A bin lift at the back of a harvester has two fork uprights, and two cross members, 430 mm apart in height, join them. The uprights' inner faces stand 625 mm either side of the middle. Guide plates 90 mm wide lie against the front of each member, 450 to each side. A lifting post 80 mm wide is joined to the front of the upper one, 100 from the middle. It lifts with 11.7 kN at most, which acts 179 mm in front of the face that the guide plates touch. The full bin's overhang also pulls the upper member backward and pushes the lower one forward, with 3.3 kN at each upright. From the guide plates to the bin there are 43 mm of room. The lift works outdoors. Ten members are needed a year.

The gap to the bin fixes the depth, so strength has to come from height. I choose rectangular tube in S355, 40 mm deep, 120 mm high and 6 mm thick, which leaves 3 mm to the bin.

The upper tie is the worse one. If it carried the lift alone over 1250 mm, 11.7 kN would give 3.56 kN m on a section of 43,500 mm³, or 82 MPa. The overhang adds 3.3 kN x 200 mm on 21,000 mm³, another 31 MPa. The lifting force also acts 199 mm ahead of the tie's axis and twists it with up to 1.4 kN m, or 30 MPa of shear. Together that makes about 125 MPa, a little over a third of the yield strength, so both ties can be cut alike.

Each is sawn square to 1250 mm and welded between the uprights. That closes the tube at both ends, so a 6 mm vent lets hot air out during welding. It sits in the underside, where rain can't run in.

The part in OpenSCAD (millimetres):

```openscad
// Fork tie. z runs along it from one end, x points to the bin and y down, so the vent is in the underside.

$fn = 96;

VENT_D = 6;
BIN_W = 1200;
FORK_UPRIGHT = [100, 50, 6, 9];
FORK_TIE = [40, 120, 6, 9];
FORK_Y = BIN_W / 2 + 50;


module rectangle(w, h, r = 0) {
    offset(r = r)
        square([w - 2 * r, h - 2 * r], center = true);
}


// The sketch of a hollow section with outer corner radius r.
module box_section(w, h, wall, r) {
    difference() {
        rectangle(w, h, r);
        rectangle(w - 2 * wall, h - 2 * wall, max(r - wall, 0));
    }
}


// Feature: a round hole from z0 to z1.
module bore(d, z0, z1) {
    translate([0, 0, z0])
        cylinder(d = d, h = z1 - z0);
}


module fork_tie() {
    difference() {
        linear_extrude(height = 2 * FORK_Y - FORK_UPRIGHT[1])
            box_section(FORK_TIE[0], FORK_TIE[1], FORK_TIE[2], FORK_TIE[3]);
        translate([0, FORK_TIE[1] / 2, 80])
            rotate([-90, 0, 0])
                bore(VENT_D, -FORK_TIE[2] - 1, 1);
    }
}


fork_tie();
```
